Owners drag a pool robot to the edge by its cable. The pull must stop at a clamp inside the body, before it reaches the plug. The saddle under the cable exists; its upper half is needed.

Taken from the cable's axis at the middle of the saddle:

- Cable: 8 mm, soft floating jacket, two cores.
- Saddle: 11 mm long along the cable, with a groove whose bottom is 3.6 mm below the axis. Its flat top is 3.4 mm above the axis. It is hollow: only its two end walls, each 1.7 mm thick, carry the groove, and the cable is free to bend down between them.
- Two 3.5 × 13 mm thread-forming screws, 9.5 mm to either side.
- The plug's coupling nut, 25 mm across, is centred 24 mm further in along the cable. The plug's neck, 10 mm thick round the cable, reaches to 10 mm from the saddle's middle.
- On the other side the cable bends up toward its port, 30 degrees off vertical. The pull is 100 N in that direction, so most of it lifts the clamp.
- Constantly wet; must not corrode or cut the jacket.
- 12,000 a year.

The clamp is a short bridge over the cable, moulded in glass-filled PP: stiff, and it cannot rust.

It rests on the saddle's top, so the screws pull it down to a fixed height. Between groove and bridge the 8 mm cable has 7 mm. A tooth in the middle, 7 mm wide and 0.8 mm high, bends it down further, so it holds by shape as well as by friction. The tooth's flanks slope by 30 degrees, and the bridge's two lower edges across the cable are rounded by 1.5 mm, so the jacket is not cut where it turns upward.

The bridge is 29 mm across, 14 along the cable and 3 thick, and ends 3 mm short of the plug's neck and, seen from above, 4.5 mm short of the coupling nut. If all 100 N lifted it, 100 × 19 / 4 = 475 N mm would act on 14 × 3² / 6 = 21 mm³, or 23 MPa, which the material carries.

The model, in CadQuery:

```python
"""Cable clamp. Its tooth bends the floating cable into the saddle, so that no pull reaches plug or socket. Its lower edges are rounded for the cable.
It is drawn in its place in the robot, z up: the cable's axis runs along y at x = 0, z = 166.5, the saddle's middle is at y = -88, and the plug lies toward +y."""

import math
import cadquery as cq

CABLE_D = 8
CABLE_Z = 166.5
CLAMP_Y = -88
CLAMP_SCREW = 9.5
CLAMP_T = 3
CLAMP_Z = CABLE_Z + CABLE_D / 2 - 0.6

half = CLAMP_SCREW + 5
clamp = (
    cq.Workplane("XY", origin=(0, CLAMP_Y, CLAMP_Z))
    .box(2 * half, 14, CLAMP_T, centered=(True, True, False))
    .edges("|X and <Z")
    .fillet(1.5)
)

draft = math.tan(math.radians(30))
tooth = (
    cq.Workplane("XY", origin=(0, CLAMP_Y, CLAMP_Z + 0.2))
    .rect(7, 3)
    .workplane(offset=-1)
    .rect(7 - 2 * draft, 3 - 2 * draft)
    .loft(ruled=True)
)

screws = (
    cq.Workplane("XY", origin=(0, CLAMP_Y, CLAMP_Z - 1))
    .pushPoints([(-CLAMP_SCREW, 0), (CLAMP_SCREW, 0)])
    .circle(3.8 / 2)
    .extrude(5)
)

result = clamp.union(tooth).cut(screws)
```
